This part joins the front left leg of a spraying drone's landing skid to the frame. Take as datum the point where the leg's axis meets the frame's underside. The leg is a 20 mm tube that leans 20.7° forward from the square to that face, in a plane splayed 6.9° outward; it ends 22 mm short of the face and has a cross hole for an M4 bolt 60 mm down its axis. Four M4 threads in the frame lie 22 and 38 mm behind the datum, 2.5 mm inboard, and 74.6 mm ahead of it, 31 and 53 mm inboard. Between the beams' ends the underside stands 2.2 mm higher, and an arm hinge begins 10 mm outboard. A 6 mm hose passes the underside 51 mm ahead and 48 mm inboard. A rough landing pushes the foot, 480 mm below, sideways with 62 N. The drone is washed daily; 1,500 are needed a year.

The leg meets the frame at a compound angle, and its sideways load arrives as a moment, so tube seat, flange and webs should be one piece. A380 die casting gives that shape repeatedly at 1,500 a year, without a welding jig. The alloy contains copper and would pit under daily washing, so the casting is painted.

The die opens along the leg, so the boss and all webs run that way. The boss is 82 mm long and holds 60 mm of tube. It tapers from about 27 to 25 mm outside; the cored hole is bored to 20.25 mm for the tube.

The flange is 7 mm thick and takes four M4 screws from below. One 4 mm web leads forward to the cross beam's pair and another toward the frame's corner, and two of 3.8 mm run back on either side of the other pair. A small rail fills the 2.2 mm step, so the flange also bears between the beams. With the flange's own draft the rail would widen toward its top by 0.6° a side and catch in the die by 0.025 mm, so its sides narrow toward the top by 3°. Outboard, the boss's top is set back to clear the hinge. I estimate 45 MPa under the side load, against a yield of 160 MPa; a drop test must confirm it.

CAD program (CadQuery, mm):

```python
"""Front left socket."""

import math
import cadquery as cq

CENTRE_Z, FRAME_SLOPE = 469, 12
BEAM_W = 25
BEAM_H = 60
BEAM_WALL = 2
BEAM_Y = 142.5
CROSS_X = 262.5
FRAME_IN, FRAME_OUT, FRAME_END, BEAM_TOP = BEAM_Y - BEAM_W / 2, BEAM_Y + BEAM_W / 2, CROSS_X + BEAM_W / 2, BEAM_H / 2
STUB_PLAY = 0.2
STUB_SCREWS_X, CROSS_SCREW_Y, INNER_SCREW_Y = (150, 166), 114, 92
SKID_D = 20
SKID_Y = 145
SKID_SPLAY = 6.9
SKID_SHORT = 22
SKID_CORNERS = [(-190, 478.7), (-416, 129)]
SOCKET_D, SOCKET_FLANGE, SOCKET_L, SOCKET_BOLT, SOCKET_INSIDE, SOCKET_WEB, SOCKET_FILL = 27, 7, 82, 22, INNER_SCREW_Y - 7, 4, (9.5, 9)
Z = cq.Vector(0, 0, 1)
FRAME = cq.Location((0, 0, CENTRE_Z), (0, 1, 0), FRAME_SLOPE)

sign = -1
side = -1
length, stub = SOCKET_L, STUB_SCREWS_X[0] - 10


def point(place, *at):
    return cq.Vector(*(place * cq.Location(cq.Vector(*at))).toTuple()[0])


def in_skid(x, z):
    p = point(FRAME.inverse, x, 0, z)
    return cq.Vector(p.x, (p.z + BEAM_TOP) / math.cos(math.radians(SKID_SPLAY)), 0)


# The skid's plane: x along the beam, y up the plane to the beam's underside.
skid_place = FRAME * cq.Location((0, side * SKID_Y, -BEAM_TOP), (1, 0, 0), 90 + side * SKID_SPLAY)

# Where the front leg's axis meets the beam, and its way down.
leg_top, knee = [in_skid(*c) for c in SKID_CORNERS]
down = (knee - leg_top).normalized()
leg_x = abs(leg_top.x)

# z runs down the leg from the beam's underside, y square to the skid's plane.
socket_place = skid_place * cq.Location(cq.Plane(leg_top, Z.cross(down), down))

# The frame's underside as the socket sees it: x and y are the frame's own.
seat = socket_place.inverse * FRAME * cq.Location((0, 0, -BEAM_TOP))


def spot(x, y):
    return point(seat, sign * x, side * y, 0)


def layer(z0, z1):
    """All that lies between two heights over the seat."""
    return cq.Workplane(cq.Plane(seat)).workplane(offset=z0).rect(800, 800).extrude(z1 - z0)


def rod(at, along, d, length, draft):
    """A round pin that narrows by its draft on the way from at."""
    tip = d / 2 - length * math.tan(math.radians(draft))
    return cq.Workplane(obj=cq.Solid.makeCone(d / 2, tip, length, cq.Vector(*at), along))


def rounded(x0, x1, y0, y1):
    return [(x0, y0), (x0, y1), (x1, y1), (x1, y0)]


def prism(corners, r=0, draft=0.6):
    """It runs along the leg, narrowing by its draft; a negative draft widens it."""
    spots = [spot(x, y) for x, y in corners]
    z0 = min(p.z for p in spots) - 8
    profile = cq.Sketch().polygon([(p.x, p.y) for p in [*spots, spots[0]]])
    if r:
        profile = profile.vertices().fillet(r)
    return cq.Workplane("XY", origin=(0, 0, z0)).placeSketch(profile).extrude(length - z0, taper=draft)


def web(root, tip, deep, thick=SOCKET_WEB):
    """It runs along the leg, from deep under root to the flange at tip."""
    out = cq.Vector(tip.x - root.x, tip.y - root.y, 0)
    high = min(root.z, tip.z) - 4
    wedge = (
        cq.Workplane(cq.Plane(cq.Vector(root.x, root.y, high), out, Z))
        .rect(2 * out.Length + 20, thick)
        .extrude(length - high, taper=0.6)
    )
    profile = (
        cq.Workplane(cq.Plane(cq.Vector(root.x, root.y, 0), out, out.cross(Z)))
        .polyline([(0, high), (out.Length, high), (out.Length - 0.5, tip.z + 8), (0, deep)])
        .close()
        .extrude(3, both=True)
    )
    return wedge.intersect(profile)


def drill(place, d, depth, sink=0):
    """A hole down from its place, with its drill's point and countersink."""
    r = d / 2
    mouth = [(sink / 2 + 1, 1), (r, -(sink - d) / 2)] if sink else [(r, 1)]
    return (
        cq.Workplane("XZ")
        .polyline([(0, 1), *mouth, (r, -depth), (0, -depth - 0.6 * r)])
        .close()
        .revolve(360, (0, 0, 0), (0, 1, 0))
        .val()
        .moved(place)
    )


inward = [(CROSS_X - 14, CROSS_SCREW_Y - 15), (STUB_SCREWS_X[1] + 24, FRAME_IN + 0.8)]  # room for the hose
edge = [
    (stub, FRAME_IN + 0.8),
    (stub, FRAME_OUT - 1),
    (CROSS_X - 8, FRAME_OUT - 1),
    (FRAME_END - 5, FRAME_IN),
    (FRAME_END - 5, SOCKET_INSIDE),
    (CROSS_X - 14, SOCKET_INSIDE),
    *inward,
]

# Flange, boss and webs
socket = prism(edge, 4).intersect(layer(-SOCKET_FLANGE, 100))
socket = socket.union(rod((0, 0, -20), Z, SOCKET_D + 0.3, length + 20, 0.6))
socket = socket.union(web(cq.Vector(0, 0, 0), spot(CROSS_X - 13, BEAM_Y + 5), 0.7 * length))
socket = socket.union(web(cq.Vector(0, 0, 0), spot(CROSS_X - 8, CROSS_SCREW_Y - 11), 0.8 * length))
for y in (-8.5, 8.5):
    socket = socket.union(web(spot(leg_x, BEAM_Y + y), spot(stub + 3, BEAM_Y + y), 0.4 * length, 3.8))

# fills the narrow corner between the boss and the inner web
socket = socket.union(rod((SOCKET_FILL[0], side * SOCKET_FILL[1], -20), Z, 6, 20 + 0.3 * length, 1))

# a land for the gate
land = prism(rounded(CROSS_X - 9, CROSS_X + 3, SOCKET_INSIDE - 0.5, SOCKET_INSIDE + 2), draft=0)
socket = socket.union(land.intersect(layer(-2.2, 100)))
socket = socket.intersect(layer(-300, 0))

# Where the boss stands out past the beam, its top is set back to clear the arm's hinge.
relief = prism(rounded(leg_x - SOCKET_D, leg_x + SOCKET_D, FRAME_OUT - 0.6, FRAME_OUT + 10), draft=0)
socket = socket.cut(relief.intersect(layer(-2.2, 100)))

# the rail narrows toward its top, to leave the die half that forms the seat
rail = prism(rounded(CROSS_X - 28, CROSS_X - 12, FRAME_OUT - 6, FRAME_OUT - 3), 1, -3)
socket = socket.union(rail.intersect(layer(-1, BEAM_WALL + STUB_PLAY)))

# Cored bore, closed by the flange
bore = rod((0, 0, length), -Z, SKID_D - 0.5, length + 20, 1)
socket = socket.cut(bore.intersect(layer(-300, -SOCKET_FLANGE)))

# Holes for the skid, its bolt and the frame's screws
socket = socket.cut(drill(cq.Location((0, 0, length)), SKID_D + 0.25, length - SKID_SHORT, sink=SKID_D + 1.5))
socket = socket.cut(drill(cq.Location((0, SOCKET_D / 2, length - SOCKET_BOLT), (1, 0, 0), -90), 4.2, SOCKET_D + 1))
for x, y in [*[(x, BEAM_Y) for x in STUB_SCREWS_X], (CROSS_X, CROSS_SCREW_Y), (CROSS_X, INNER_SCREW_Y)]:
    socket = socket.cut(drill(seat * cq.Location((sign * x, side * y, 0)), 4.5, SOCKET_FLANGE + 1))

result = socket
```
